- Bearing between a combat robot's flipping wedge and its fixed hinge pin, one on each side.
- Pin: steel, 11.92 mm.
- Seat in the wedge: a 15 mm reamed bore, 18 mm long, through the side rail and a boss welded inside it.
- Between the rail's outer face and the fixed steel bracket there are 4 mm. The wedge must not rub there, steel on steel, and should not wander sideways by more than about 1 mm in all.
- Motion: some 80° up and back, up to 65 times in a bout.
- Load: up to 1,300 N on each, in landings.
- Oiled by hand; gritty air.
- Two a year.

Short swings under shocks, with little oil, suit a plain bronze bush. It is turned from phosphor bronze bar and reamed to 12 mm. Over about 21 mm of bore the pressure is 1,300 / (12 x 21) = 5 MPa, which is low.

The body fills the 18 mm seat. Its outside is ground to 15.03 mm, a 0.03 mm press fit, with a 0.5 mm chamfer to start it.

A 20 mm flange, 3.5 mm thick, sits outside the rail. It leaves 0.5 mm to the bracket on each side, 1 mm in all, and a side blow then lands bronze on steel. The bore has a 0.3 mm chamfer at the flange, so the pin doesn't catch there when it is pushed in from outside. The same pin goes on into the far bush by its inner end, where the bore has no chamfer; there the 1 mm chamfer on the pin's own end leads it in.

CAD program (build123d, mm):

```python
"""Hinge bush."""

from build123d import *

ANGLE_T = 3
HINGE_D = 12
BOSS_L = 15
BUSH_D = 15
BUSH_FLANGE = 3.5
BUSH_PRESS = 0.03


def spin(profile):
    """A half section of (radius, z) corners, revolved about z."""
    with BuildSketch(Plane.XZ) as half:
        Polygon(*profile, align=None)
    revolve(half.sketch, Axis.Z)


bore, seat, end = HINGE_D / 2, (BUSH_D + BUSH_PRESS) / 2, BOSS_L + ANGLE_T
with BuildPart() as bush:
    spin([(bore, 0.3 - BUSH_FLANGE), (bore + 0.3, -BUSH_FLANGE), (10, -BUSH_FLANGE), (10, 0), (seat, 0), (seat, end - 0.5), (seat - 0.5, end), (bore, end)])

result = bush.part
```
